- **Job:** closes the top of a wheel housing in a 390 kg driverless truck and carries its swivel castor.
- **Datum:** castor's swivel axis, x along the truck, y outward.
- **Castor:** top plate 104 x 86 mm, bolted from below with M8 screws on 80 x 64 mm; the screws reach 8 mm past it.
- **Housing walls below:** 3 mm sheet, inner faces at x = -98, x = +94 and y = -94. A 45° wall cuts 45 mm off the (-x, -y) corner. Bends are 6 mm outside. The +y side is open.
- **Room:** a rail of the outer cover passes at y = +73.
- **Also carried:** a 350 g contactor on M5 at (±55, -62), and a cable tray's M5 post at (-76, +58).
- **Load:** 1.4 kN upward, 38 mm from the axis.
- **Use:** indoors, dry; 800 a year. One piece must serve all four corners, two of them turned over.

The seat has to spread a castor's load into thin walls and give its bolts a thread. I use 8 mm S235, laser-cut and welded to the walls. The thickness uses all 8 mm of thread that the bolts offer, so no nuts are needed above.

Take a strip as wide as the castor's plate, spanning 192 mm, with the wheel trailing along the truck. The peak moment is about 94 Nm. Over 86 × 8²/6 = 917 mm³ that gives 103 MPa, which mild steel carries.

The outline follows the walls' outer faces, slanted corner and 6 mm bends included, so the weld runs along a matching edge. On the open side it stops at y = +70, 3 mm short of the passing rail.

All seven holes are tapped right through after welding. The seat then works either way up, and one drawing covers left and right.

The model, in OpenSCAD:

```openscad
// Castor seat, drawn from the truck's centre: the castor's swivel axis is at x = 326, y = 266.

$fn = 96;

SIDE_Y = 345;
SKIN = 2;
ARCH_X = 326;
WELL_T = 3;
WELL_X0 = 228;
WELL_X1 = 420;
WELL_Y = 172;
WELL_CUT = 45;
SEAT_T = 8;
RAIL_T = 4;
RAIL_Y = SIDE_Y - SKIN - RAIL_T;
SEAT_Y = RAIL_Y - 3;
CASTOR_X = ARCH_X;
CASTOR_Y = 266;
CASTOR_HOLES = [80, 64];
SWITCHGEAR_Y = 204;  // clear of the castor bolts' tips
SWITCHGEAR_PITCH = 110;
DUCT_SCREW_X = 250;
DUCT_SCREW_Y = 324;
SIGNS = [1, -1];
eps = 0.1;

function grid(pitches) = [for (a = SIGNS, b = SIGNS) [a * pitches[0] / 2, b * pitches[1] / 2]];

function shifted(points, x, y) = [for (p = points) [x + p[0], y + p[1]]];

// The wall round a castor, or a line that far outside it.
function well_line(out, y) =
    let (slip = out * tan(22.5))
    [
        [WELL_X0 - out, y],
        [WELL_X0 - out, WELL_Y + WELL_CUT - slip],
        [WELL_X0 + WELL_CUT - slip, WELL_Y - out],
        [WELL_X1 + out, WELL_Y - out],
        [WELL_X1 + out, y]
    ];

CASTOR_BOLTS = shifted(grid(CASTOR_HOLES), CASTOR_X, CASTOR_Y);
SWITCHGEAR_SCREWS = [for (s = SIGNS) [CASTOR_X + s * SWITCHGEAR_PITCH / 2, SWITCHGEAR_Y]];
SEAT_TAPS = [
    [8, CASTOR_BOLTS],
    [5, concat(SWITCHGEAR_SCREWS, [[DUCT_SCREW_X, DUCT_SCREW_Y]])]
];

// Rounded along the well's wall, square at the rail.
module seat_outline() {
    r = 2 * WELL_T;
    hull() {
        offset(r = r) offset(delta = -r) polygon(well_line(WELL_T, SEAT_Y));
        translate([WELL_X0 - WELL_T, SEAT_Y - 2 * r])
            square([WELL_X1 - WELL_X0 + 2 * WELL_T, 2 * r]);
    }
}

module seat() {
    difference() {
        linear_extrude(SEAT_T) seat_outline();
        for (tap = SEAT_TAPS, p = tap[1])
            translate([p[0], p[1], -eps])
                cylinder(d = tap[0], h = SEAT_T + 2 * eps);
    }
}

seat();
```
